- Insulates one end of a stepper's stator from its windings and guides the wire; one goes in from each end.
- Datum: the stator's end face and axis. The stack is 18.5 mm high, with eight poles whose necks are 4.8 mm wide. The slots lie between octagons 19.1 and 25.6 mm from axis to flat, with 4.1 mm mouths.
- Each pole gets 36 turns of wire, 0.7 mm over its enamel. The winding needs up to 4.65 mm of height over the neck, and the needle a 2.5 mm way between neighbouring coils.
- The housing leaves 6.5 mm above the end face and an octagon 26 mm from axis to flat.
- 24 V in service, 500 V in test; varnish cured at up to 120 °C.
- 20,000 a year.

PA6 insulates, bears the varnish oven and flows into thin walls, so this is a moulding with 0.85 mm walls nearly throughout. Thicker walls would take copper room from the slots.

Sleeves line each slot to 8.95 mm deep. Two facing parts thus stop 0.6 mm apart and can't butt before they are seated; across that gap the wire relies on its enamel. The sleeves taper by 0.5°, which frees them from the mould and leads them into the slots.

Outside the stack, cheeks 5.5 mm high hold the coil ends: 0.85 mm of saddle plus the 4.65 mm winding. The outer cheek is a closed octagon that ties all eight poles together. The inner one is cut into pieces to let the needle between them. Each gap is 2.5 mm wide, in cheek and sleeve alike, with both sides parallel to the slot's middle line, so the pieces are 13.1 mm wide at the inner face and 13.8 mm at the outer. Pieces 14 mm wide throughout would leave the needle 2.3 mm at the cheek's outer face and only 1.7 mm at its inner one. The coils need the same way between them but stand 2.3 mm apart, so their designer is asked to make each 0.2 mm narrower; their sides in the slots then still average 4.65 mm thick, as much as over the neck. The saddle over each neck has rounded edges, so the wire doesn't bend over a sharp corner.

CAD program (build123d, mm):

```python
"""Insulator."""

from build123d import *

STACK_H = 18.5
POLES = 8
SHOE = 19.1
YOKE = 25.6
NECK = 4.8
LINER, COIL_BUILD, NEEDLE = 0.85, 4.65, 2.5
EDGE = 0.3


def octagon(apothem, mode=Mode.ADD):
    return RegularPolygon(apothem, POLES, major_radius=False, rotation=180 / POLES, mode=mode)


def slots(inset):
    """The eight winding slots, drawn in by inset."""
    with BuildSketch() as sketch:
        octagon(YOKE - inset)
        octagon(SHOE + inset, Mode.SUBTRACT)
        with PolarLocations(YOKE, POLES):
            Rectangle(YOKE, NECK + 2 * inset, mode=Mode.SUBTRACT)
        fillet(sketch.vertices(), EDGE)
    return sketch.sketch


# lines half of each slot and guides the coil ends; z = 0 lies on the stator
with BuildSketch() as mouths:  # the needle's ways, parallel to the slots' middle lines
    with PolarLocations(SHOE, POLES, start_angle=180 / POLES):
        Rectangle(7, NEEDLE)
with BuildPart() as insulator:
    with BuildSketch():  # sleeves in the slots
        add(slots(0))
        add([slots(LINER), mouths.sketch], mode=Mode.SUBTRACT)
    extrude(amount=EDGE - STACK_H / 2, taper=0.5)
    with BuildSketch():  # cheeks inside and outside the coil ends
        octagon(YOKE)
        octagon(YOKE - LINER, Mode.SUBTRACT)
        octagon(SHOE + LINER)
        octagon(SHOE, Mode.SUBTRACT)
        add(mouths.sketch, mode=Mode.SUBTRACT)
    extrude(amount=LINER + COIL_BUILD, taper=0.5)
    with BuildSketch(Plane.YZ.offset(SHOE + LINER / 2)) as saddle:  # over each pole's neck
        Rectangle(NECK + 2 * LINER, LINER, align=(Align.CENTER, Align.MIN))
        fillet(saddle.vertices().group_by(Axis.Y)[-1], LINER * 0.75)
    neck = extrude(amount=YOKE - SHOE - LINER, mode=Mode.PRIVATE)
    with PolarLocations(0, POLES):
        add(neck)

result = insulator.part
```
